This fitting joins a drone's folding arm to its hinge. Sizes are from the pivot axis, with the arm level.

- The arm is a carbon tube, 30 x 27 mm, with its axis 22 mm below the pivot. It begins 5 mm inboard of the pivot and has a 3.1 mm hole in its underside 10 mm outboard.
- The pivot turns in two flanged bushes, 8.06 mm outside and 12 long, with 2.7 mm flanges. They sit between two brackets 37.8 mm apart.
- A cable guide with a 27.08 mm spigot enters behind the tube.
- The arm folds up by 87 degrees and must stop there on a thin plate. The plate's top is 2 mm above the pivot axis and its edge 10 mm inboard. Only the brackets, 18.9 to 24.9 mm from the middle, support it.

Fully laden, the pivot carries 510 N in hover and 1275 N at 2.5 g, the most in flight. Expect spray. Quantity: 900 a year.

Pivot, tube and stop all meet within a few centimetres, so I mill them as one piece of 6061. It is then anodised, because bare aluminium corrodes against carbon in spray.

A 35 mm sleeve, 30 mm long, holds the tube in a 30.05 mm bore. A 3 mm lip with a 27 mm bore stops the tube's end and takes the guide. The lug above is 32 mm wide; with two flanges it fills 37.4 of the 37.8 mm. A 1 mm slit through the lug makes the sleeve a clamp, closed by one M4 screw 14 mm outboard of the pivot. A 3 mm dowel from below fixes the tube's place and angle. Between pivot bore and tube bore 3 mm of metal remain. At 1275 N the bush bores see only 6.6 MPa.

The stop is a nose on top, its face cut 3 degrees off square so that it lies flat on the plate at 87 degrees. The nose alone would press on unsupported plate, so two ears widen it to 46 mm and reach 4 mm over each bracket.

The part in build123d (millimetres):

```python
"""Arm root."""

import math
from build123d import *

PLATE, CENTRE_PLATE = 2.5, 3.5
HUB_Z, HUB_GAP = 353, 42
FLOOR_Z = HUB_Z + PLATE
DECK_Z = FLOOR_Z + HUB_GAP
CENTRE_TOP = DECK_Z + CENTRE_PLATE
CLEAR = {2.5: 2.9, 3: 3.4, 4: 4.5, 5: 5.5}
PIVOT_Z = 399
FOLD = 87
TUBE_BORE = 27
TUBE_SEAT = 30.05
TUBE_DROP = 22
SLEEVE_D, SLIT = 35, 1
ROOT_FROM, ROOT_TO, ROOT_LIP, ROOT_WIDTH = -8, 22, 3, 32
KNUCKLE, NOSE, NOSE_LENGTH, NOSE_HALF, NOSE_EAR = 7, 13.5, 12, 23, 3  # stop nose and its ears
ROOT_PINCH_X, ROOT_PINCH_SEAT, ROOT_PINCH_HEAD = 14, 11, 7.6  # pinch screw
BUSH_D = 8
DOWEL_FIT = 2.98
ROOT_DOWEL_X = 10
UP = (Align.CENTER, Align.CENTER, Align.MIN)
DOWN = (Align.CENTER, Align.CENTER, Align.MAX)


def across_y(points):
    return [*points, *((-p[0], *p[1:]) for p in reversed(points))]


def rounded_edges(corners, closed=True):
    """Lines and tangent arcs through corners (point, radius)."""
    stations = []
    for k, (here, radius) in enumerate(corners):
        if not radius:
            stations.append((here, None, here))
            continue
        back, on = (corners[k - 1][0] - here).normalized(), (corners[(k + 1) % len(corners)][0] - here).normalized()
        half = math.radians(back.get_angle(on)) / 2
        reach = radius / math.tan(half)
        stations.append((here + back * reach, here + (back + on).normalized() * (radius / math.sin(half) - radius), here + on * reach))
    edges = []
    for k, (start, middle, end) in enumerate(stations):
        if middle is not None:
            edges.append(Edge.make_three_point_arc(start, middle, end))
        following = stations[(k + 1) % len(stations)][0]
        if (closed or k + 1 < len(stations)) and (following - end).length > 1e-6:
            edges.append(Edge.make_line(end, following))
    return edges


def outline(*corners):
    """A face through corners (x, y) or (x, y, radius)."""
    return Face(Wire(rounded_edges([(Vector(c[0], c[1]), c[2] if len(c) > 2 else 0) for c in corners])))


def sleeve(half, top, corner, blend=3.3):
    """A tube sleeve with a lug on top, seen along the tube; the origin is the tube's axis."""
    with BuildSketch() as section:
        Circle(SLEEVE_D / 2)
        add(outline(*across_y([(half, 0), (half, top, corner)])))
        fillet([v for v in section.vertices() if abs(math.hypot(v.X, v.Y) - SLEEVE_D / 2) < 1e-3 and abs(abs(v.X) - half) < 1e-3], blend)
    return section.sketch


def along_tube(x):
    return Plane(origin=(x, 0, -TUBE_DROP), x_dir=(0, 1, 0), z_dir=(1, 0, 0))


def root_side():
    """Knuckle and stop nose from the side. The nose lies flat on the centre plate when the arm is up."""
    nose = [((CENTRE_TOP - PIVOT_Z - z * math.cos(math.radians(FOLD))) / math.sin(math.radians(FOLD)), z) for z in (KNUCKLE, NOSE)]
    return outline((ROOT_FROM, -2 * TUBE_DROP), (ROOT_TO, -2 * TUBE_DROP), (ROOT_TO, KNUCKLE - 2, 3), (NOSE_LENGTH, NOSE, 3), nose[1], (*nose[0], 2.5), (ROOT_FROM, KNUCKLE, 6.5))


def root_section():
    """The nose's ears reach over the brackets, so that the stop bears through the centre plate and doesn't bend it."""
    half, ear, top = ROOT_WIDTH / 2, TUBE_DROP + NOSE - NOSE_EAR, TUBE_DROP + NOSE + 1
    with BuildSketch() as section:
        add(sleeve(half, top, 0, 8))
        add(outline(*across_y([(half, TUBE_DROP), (half, ear, 3.3), (NOSE_HALF, ear), (NOSE_HALF, top)])))
    return section.sketch


with BuildPart() as root:
    with BuildSketch(along_tube(ROOT_FROM)):
        add(root_section())
        Circle(TUBE_BORE / 2, mode=Mode.SUBTRACT)
    extrude(amount=ROOT_TO - ROOT_FROM)
    with BuildSketch(Plane.XZ):
        add(root_side())
        Circle(BUSH_D / 2, mode=Mode.SUBTRACT)
    extrude(amount=SLEEVE_D, both=True, mode=Mode.INTERSECT)
    with Locations(along_tube(ROOT_TO)):
        CounterSinkHole(TUBE_SEAT / 2, TUBE_SEAT / 2 + 0.5, ROOT_TO - ROOT_FROM - ROOT_LIP, 90)
    Box(4 * ROOT_TO, SLIT, 2 * TUBE_DROP, mode=Mode.SUBTRACT)
    with Locations(Pos(ROOT_PINCH_X, 0, 0) * Rot(X=-90)):
        Cylinder(2, ROOT_WIDTH, mode=Mode.SUBTRACT)
        Cylinder(CLEAR[4] / 2, ROOT_WIDTH, align=UP, mode=Mode.SUBTRACT)
        with Locations((0, 0, ROOT_PINCH_SEAT)):
            Cylinder(ROOT_PINCH_HEAD / 2, ROOT_WIDTH, align=UP, mode=Mode.SUBTRACT)
    with Locations((ROOT_DOWEL_X, 0, -TUBE_DROP)):
        Cylinder(DOWEL_FIT / 2, SLEEVE_D, align=DOWN, mode=Mode.SUBTRACT)

result = root.part
```
